Please design the plate that joins a drone's lower motor to the four struts holding it in the middle of a duct. Three a year.

The motor stands on top, its base 49 mm across with four M3 threads on a 25 mm circle. A screw may enter it by 4 mm at most. Keep the middle 12 mm free.

The struts come in at 0, 90, 180 and 270°. Each offers a flat pad under the plate, from 22 to 35 mm from the centre and 35 mm wide, with M3 threads 28 mm out and 12 mm to each side. A tongue 14 mm wide stands up from the pad, from 25.5 mm outward, and should locate the strut sideways.

The rotor pulls up with 23 N and reacts with 0.48 N m at up to 8,500 rpm. Any give here lets the motor whirl. The motor also needs somewhere to lose its heat; air flows past all round.

Stiffness and heat decide the material: a printed plate would creep under a warm motor. I cut it from 3.04 mm aluminium 6061-T6 sheet on a laser, flat and without bends. An M3 × 6 screw then enters the motor by just under 3 mm, short of the 4 mm limit.

The outline is a cross, 70 mm over its arms and 35 mm wide, which covers the four pads and carries the motor in its middle. A notch in each arm takes the strut's tongue with 0.3 mm of play on each side. The notches start 25.2 mm from the centre, just outside the motor's 24.5 mm radius, so the base rests on metal right out to its rim.

The motor holes sit at 45°, between the notches. They are 3.2 mm, a close fit that centres the motor. The eight strut holes are 3.4 mm, with 3 mm of metal left between each hole and its notch.

The model, in FreeCAD:

```python
"""Hub plate. Aluminium: the lower motor is screwed to metal, which ties the four struts stiffly together and sheds its heat."""

import FreeCAD as App
import Part
from FreeCAD import Vector

MOUNT_T = 3.04  # the aluminium plates that carry the two motors, 0.120 inch sheet
STATIONS = (0, 90, 180, 270)  # right, rear, left, front
PLAY = 0.3  # round a printed piece in its seat
M3_HOLE = 3.4
HUB_R, HUB_W, HUB_TONGUE = 35, 35, 14
HUB_NOTCH_X = 25.5
HUB_SCREW = (28, 12)
MOTOR_CIRCLE, MOTOR_CLEAR, MOTOR_HOLE = 25, 12, 3.2  # four M3 on a 25 mm circle, in close holes
LOWER_MOTOR_ANGLE = 45
SIDES = (-1, 1)


def turned(shape, angle):
    return shape.rotated(Vector(0, 0, 0), Vector(0, 0, 1), angle)


def upright_edges(shape):
    return [e for e in shape.Edges if e.BoundBox.ZLength > MOUNT_T / 2]


def motor_holes(angle):
    hole = Part.makeCylinder(MOTOR_HOLE / 2, MOUNT_T, Vector(MOTOR_CIRCLE / 2, 0, 0))
    holes = [Part.makeCylinder(MOTOR_CLEAR / 2, MOUNT_T)]
    holes += [turned(hole, angle + i * 90) for i in range(4)]
    return holes


def at_notch_mouth(edge):
    x, y = abs(edge.CenterOfMass.x), abs(edge.CenterOfMass.y)
    return max(x, y) > HUB_R - PLAY and min(x, y) < HUB_TONGUE


HUB_SCREWS = [(HUB_SCREW[0], side * HUB_SCREW[1]) for side in SIDES]

plate = Part.makeBox(2 * HUB_R, HUB_W, MOUNT_T, Vector(-HUB_R, -HUB_W / 2, 0))
plate = plate.fuse(Part.makeBox(HUB_W, 2 * HUB_R, MOUNT_T, Vector(-HUB_W / 2, -HUB_R, 0))).removeSplitter()
plate = plate.makeFillet(3, upright_edges(plate))

notch_w = HUB_TONGUE + 2 * PLAY
notch = Part.makeBox(HUB_R, notch_w, MOUNT_T, Vector(HUB_NOTCH_X - PLAY, -notch_w / 2, 0))
notch = notch.makeFillet(1.5, upright_edges(notch))
plate = plate.cut([turned(notch, angle) for angle in STATIONS])
plate = plate.makeFillet(1, [e for e in upright_edges(plate) if at_notch_mouth(e)])

holes = motor_holes(LOWER_MOTOR_ANGLE)
for x, y in HUB_SCREWS:
    screw_hole = Part.makeCylinder(M3_HOLE / 2, MOUNT_T, Vector(x, y, 0))
    holes += [turned(screw_hole, angle) for angle in STATIONS]

result = plate.cut(holes)
Part.show(result)
```
